This open-topped box holds a lifter's air valves behind its frame. Positions are from the middle of its inner wall at the underside. Two M6 screws at 62 mm either side, 29 up, hold it to a steel tube. Inside, a 25 mm square manifold, 110 long, is screwed to the right wall by two M4 screws 14 mm apart, 29 out and 62 up; at its free end a filter hangs a 26 mm hexagon bowl that must come out from below. Hoses leave left and outward at 62 up, wires downward. A hood closes it at 106 up and is screwed to the outer wall at 40 either side, 93 up; a clip's nut inside the hood sits 66 to the right at that height. Each side wall also carries a hose clip. The contents weigh about 0.6 kg; 400 a year, in dust.

With 0.6 kg inside, 1.5 mm DC01 is stiff enough, and at 400 a year a laser blank with four bends needs no tool of its own. The pan is 180 mm wide, 92 deep and 104 high at the sides. Inner and outer walls fit between the side walls with 0.5 mm gaps, so the corners need no weld.

The two M6 screws are tightened from inside, so the outer wall has a 10 mm hole opposite each for the key. A 36 mm hole in the floor lets the filter bowl's hexagon, 30 mm over its corners, pass through. Three 16 mm holes take grommets for hoses and wires.

The outer wall stops at 102 mm and the side walls' upper corners are cut back, because the hood's bends need that room. Threads in thin sheet would strip, so the hood screws and hose clips go into clinch nuts. A 14 mm notch in the outer wall clears the nut of a clip on the hood.

The model, in CadQuery:

```python
"""Valve pan. The outer wall ends under the hood's bends, and the side walls' corners are cut back from them."""

import cadquery as cq

CROSS_BOLTS_X, CROSS_BOLTS_Z = (-62, 62), 75
SHEET, BEND_R, SEAM = 1.5, 1.5, 0.5
BEND = SHEET + BEND_R
M4_HOLE = 4.8
M6_HOLE = 7
CLINCH_M4 = 5.4
GROMMET_HOLE = 16
VALVE_BOX = (180, 92, 104)
VALVE_BOX_Z = 46
HOOD_TOP = 106
HOOD_SCREWS_X = (-40, 40)
HOOD_SCREWS_Z = 93
HOOD_PLAY = 1
VALVE_WALL_H = 84
MANIFOLD_LEN = 110
MANIFOLD_PORTS = (20, 58, 90)
MANIFOLD_SCREWS = 7
GALLERY_Z = -2
VALVE_MANIFOLD_AT = (29, 62)
BOWL_HOLE = 36
SOLENOID_WIRE_AT = (10, 62)
HOOD_CLIP_X = 66
HOOD_CLIP_NOTCH = 14
VALVE_BOX_CLIP_AT = (74, 16)


def folded(plane, a, b, a_high, b_high):
    """The section of a folded sheet: a floor from a to b with a wall at each end."""
    return (
        plane.moveTo(a, a_high)
        .lineTo(a, BEND)
        .tangentArcPoint((a + BEND, 0), relative=False)
        .lineTo(b - BEND, 0)
        .tangentArcPoint((b, BEND), relative=False)
        .lineTo(b, b_high)
        .lineTo(b - SHEET, b_high)
        .lineTo(b - SHEET, BEND)
        .tangentArcPoint((b - BEND, SHEET), relative=False)
        .lineTo(a + BEND, SHEET)
        .tangentArcPoint((a + SHEET, BEND), relative=False)
        .close()
    )


def drill(d, places, plane="XY", origin=(0, 0, 0)):
    """Holes that reach BEND to each side of each place on the plane."""
    return cq.Workplane(plane, origin=origin).pushPoints(places).circle(d / 2).extrude(BEND, both=True)


def wall(x0, x1, y0, y1, z0, z1):
    return cq.Workplane(origin=(x0, y0, z0)).box(x1 - x0, y1 - y0, z1 - z0, centered=False)


def end_pan(size, inner_h, outer_h, low, clip_at):
    """The folded box with the holes for its M6 screws and hose clips: y runs outward from the steel tube. The far wall has holes for the driver."""
    half, depth, high = size[0] / 2, size[1], size[2]
    bolts = [(x, CROSS_BOLTS_Z - low) for x in CROSS_BOLTS_X]
    side_bends = folded(cq.Workplane("XZ", origin=(0, BEND, 0)), -half, half, high, high).extrude(-(depth - 2 * BEND))
    return (
        folded(cq.Workplane("YZ"), 0, depth, inner_h, outer_h)
        .extrude(half - BEND, both=True)
        .union(side_bends)
        .union(wall(-half, SHEET - half, 0, depth, BEND + 1, high))
        .union(wall(half - SHEET, half, 0, depth, BEND + 1, high))
        .union(wall(SHEET + SEAM - half, half - SHEET - SEAM, 0, SHEET, BEND + 1, inner_h))
        .union(wall(SHEET + SEAM - half, half - SHEET - SEAM, depth - SHEET, depth, BEND + 1, outer_h))
        .cut(drill(M6_HOLE, bolts, "XZ"))
        .cut(drill(10, bolts, "XZ", (0, depth, 0)))
        .cut(drill(CLINCH_M4, [clip_at], "YZ", (-half, 0, 0)))
        .cut(drill(CLINCH_M4, [clip_at], "YZ", (half, 0, 0)))
    )


FILTER_LEN = 34  # the filter, in the valve box

half, depth, high = VALVE_BOX[0] / 2, *VALVE_BOX[1:]
y, z = VALVE_MANIFOLD_AT
left, right, back = (-half, 0, 0), (half, 0, 0), (0, depth, 0)

p = end_pan(VALVE_BOX, VALVE_WALL_H, HOOD_TOP - BEND - HOOD_PLAY, VALVE_BOX_Z, VALVE_BOX_CLIP_AT)
p = p.edges("|X").edges(">Z").chamfer(BEND)
p = p.cut(drill(CLINCH_M4, [(x, HOOD_SCREWS_Z) for x in HOOD_SCREWS_X], "XZ", back))
# Room for the nut of the hood's valve clip
p = p.cut(
    cq.Workplane("XZ", origin=back)
    .center(HOOD_CLIP_X, high)
    .slot2D(2 * (high - HOOD_SCREWS_Z) + HOOD_CLIP_NOTCH, HOOD_CLIP_NOTCH, 90)
    .extrude(BEND)
)
p = p.cut(drill(M4_HOLE, [(y, z + side * MANIFOLD_SCREWS) for side in (1, -1)], "YZ", right))
p = p.cut(drill(GROMMET_HOLE, [(y + GALLERY_Z, z)], "YZ", left))
p = p.cut(drill(GROMMET_HOLE, [(half - SHEET - MANIFOLD_PORTS[2], z)], "XZ", back))
p = p.cut(drill(GROMMET_HOLE, [SOLENOID_WIRE_AT]))
# The filter's bowl is seen and unscrewed from below
p = p.cut(drill(BOWL_HOLE, [(half - SHEET - MANIFOLD_LEN - FILTER_LEN / 2, y + GALLERY_Z)]))

result = p
```
